We need a closure for the open end of a motor pod on an indoor furniture drive. Take the pod's end face on the motor's axis as datum, outward positive.

The pod is a hexagon, 65.7 mm across flats outside and 61.5 inside, moulded in black PA6-GF30. The motor's rear face lies at -3.5 mm and has two M5 threads, 10 mm deep, 20 mm either side of the axis toward two opposite corners of the hexagon. Its bearing boss, 22 mm across, stands out to +1.5 mm. The motor's length and the pod's depth both scatter by a few tenths.

The closure should also hold the motor's rear end central in the pod. Otherwise it sees only knocks and fingers. The furniture leaves 20 mm beyond the pod.

The two M5 threads are the only fixing on offer, so the cap is screwed to the motor and not to the pod. Two wells reach down to the motor's face and end in 3 mm seats. The rim stays 0.5 mm clear of the pod, so scatter in length can't keep the cap from seating.

A hexagonal spigot, 61.1 mm across flats, reaches 3 mm into the 61.5 mm bore. It centres the cap to 0.2 mm. The screws have another 0.5 mm of play each way in their 6 mm holes, so they don't centre the motor's rear but clamp it, up to 0.7 mm off the pod's axis. So as drawn the cap misses the need to hold it central: the holes must shrink to 5.5 mm, which brings that down to 0.45 mm at most. The wells are 11 mm wide for M5 pan heads and sink them below the surface.

I mould it in PA6-GF30 like the pod, so colour and shrinkage agree. It is a shell with a 2.4 mm top, 11 mm high, bevelled to 52 mm across flats, and it clears the bearing boss by about 7 mm.

The part in build123d (millimetres):

```python
"""Pod cap. Z points away from the pod, whose end is z = 0."""

from math import radians, tan
from build123d import *

DRAFT = 0.5
SLOPE = tan(radians(DRAFT))
LEAD_IN, ROOT_R = 0.5, 0.8
WALL = 3
CASE_HALF = 42.5
EDGE_R = 2.5
POD_AF = 68
POD_END = 131
POD_END_AF = POD_AF - 2 * POD_END * SLOPE
POD_SPIGOT_AF = 61.1
POD_CAP_GAP, POD_CAP_RIM, POD_CAP_H, POD_CAP_AF = 0.5, 3, 11, 52  # the gap lets the cap seat on the motor
POD_CAP_WALL, POD_CAP_SPIGOT, POD_CAP_WELL_D = 2.4, 3, 11
MOTOR_L = 85
MOTOR_BOLT_R = 20
MOTOR_BOLT = 5
POD_CAP_SEAT = CASE_HALF + MOTOR_L + WALL - POD_END  # under the cap's screws, from the pod's end


def turned(profile, axis=Axis.Z, rounded=()):
    """A solid of revolution from (radius, place along the axis) points; those in rounded get a fillet."""
    plane = Plane.YX if axis == Axis.X else Plane.XY if axis == Axis.Y else Plane.XZ
    with BuildPart() as body:
        with BuildSketch(plane) as half:
            Polygon(*profile, align=None)
            for corner in rounded:
                fillet(half.vertices().sort_by_distance(corner)[0], ROOT_R)
        revolve(axis=axis)
    return body.part


def drafted(sketch, amount, angle=DRAFT):
    """An extrusion whose sides lean in by the draft angle."""
    face = sketch.faces()[0]
    way = face.normal_at() * (1 if amount > 0 else -1)
    with BuildPart() as prism:
        extrude(sketch, abs(amount), dir=way)
        sides = [side for side in prism.faces() if abs(side.normal_at().dot(way)) < 0.01]
        draft(sides, Plane(face.center(), z_dir=way), angle)
    return prism.part


def hex_lid(across, z0, z1, bevel_h, top_af, radius):
    """A drafted hexagon from z0 to z1 with a bevel at its top and rounded edges."""
    with BuildPart() as lid:
        with BuildSketch(Plane.XY.offset(z0), mode=Mode.PRIVATE) as outline:
            RegularPolygon(across / 2, 6, major_radius=False)
        add(drafted(outline.sketch, z1 - z0, 2 * DRAFT))
        top = lid.faces().sort_by(Axis.Z)[-1]
        chamfer(top.edges(), (across - top_af) / 2, bevel_h, reference=top)
        fillet([edge for edge in lid.edges() if edge.center().Z > z0 + 0.1], radius)
    return lid.part


def pod_cap_room():
    return hex_lid(POD_SPIGOT_AF - 3, -POD_CAP_SPIGOT, POD_CAP_H - POD_CAP_WALL, 4.5, POD_CAP_AF - 2, WALL / 2)


floor, well, bolt = POD_CAP_SEAT - WALL, POD_CAP_WELL_D / 2, MOTOR_BOLT / 2 + 0.5
with BuildPart() as cap:
    with BuildSketch(Plane.XY.offset(POD_CAP_GAP), mode=Mode.PRIVATE) as spigot:
        RegularPolygon(POD_SPIGOT_AF / 2, 6, major_radius=False)
        fillet(spigot.vertices(), EDGE_R)
    add(drafted(spigot.sketch, -POD_CAP_SPIGOT - POD_CAP_GAP, 2 * DRAFT))
    chamfer(cap.edges().group_by(Axis.Z)[0], LEAD_IN)
    add(hex_lid(POD_END_AF, POD_CAP_GAP, POD_CAP_H, POD_CAP_H - POD_CAP_RIM, POD_CAP_AF, EDGE_R))
    add(pod_cap_room(), mode=Mode.SUBTRACT)
    with PolarLocations(MOTOR_BOLT_R, 2):  # screw wells down to the motor's end shield
        add(turned([(0, floor), (well + 1.8, floor), (well + 2, POD_CAP_H - 2), (0, POD_CAP_H - 2)]))
        add(turned([(0, floor), (bolt, floor), (bolt, POD_CAP_SEAT), (well - 0.2, POD_CAP_SEAT), (well, POD_CAP_H), (0, POD_CAP_H)]), mode=Mode.SUBTRACT)

result = cap.part
```
